- A laser distance sensor watches how far an overhead pusher has travelled. This part is what it looks at.
- It stands on the top edge of the pusher's side plate, which is 12 mm thick and runs along the travel. That edge is the datum.
- The beam runs parallel to the travel, 145 mm above the edge and over the middle of its thickness.
- The target is 1.3 to 3.1 m from the sensor, which is rated for 4 m.
- The pusher is painted near-black.
- The sensor is aimed by hand, so the spot will not be exactly central.
- One per machine, 12 a year.

The part has to stay square to the beam, be large enough to be hit and send enough light back. A flat plate, upright across the travel, does the first two; the third depends on its paint.

It is 80 mm wide and 185 high, so the spot has 40 mm to spare on either side and above. At 3.1 m that allows an aiming error of 40 / 3,100, or 0.7 degrees.

The plate is 6 mm S235. Nothing loads it but its own weight as the pusher starts and stops, so the short weld across the 12 mm edge is enough. It is cut by laser with 3 mm corners, needs no holes or bends, and is painted with the pusher.

That paint is wrong for the face toward the sensor. Near-black returns only a few hundredths of the light, and a sensor's reach is usually rated on white, so on black the 4 m couldn't be relied on to cover the 3.1 m needed. Once the pusher's paint is dry, that face is therefore painted over in matt white, until no black shows through. On white, the 4 m covers the 3.1 m with 0.9 m to spare.

The model, in CadQuery:

```python
"""Sensor target, drawn lying flat: y = 0 stands on the side plate's top edge, y points up and z toward the sensor. The face on that side is painted matt white."""

import cadquery as cq

BRACKET_T = 6


def plate(edges, t, radius=3):
    """A rectangular plate on z = 0."""
    x0, x1, y0, y1 = edges
    return (
        cq.Workplane("XY")
        .center((x0 + x1) / 2, (y0 + y1) / 2)
        .rect(x1 - x0, y1 - y0)
        .extrude(t)
        .edges("|Z")
        .fillet(radius)
    )


result = plate((-40, 40, 0, 185), BRACKET_T)
```
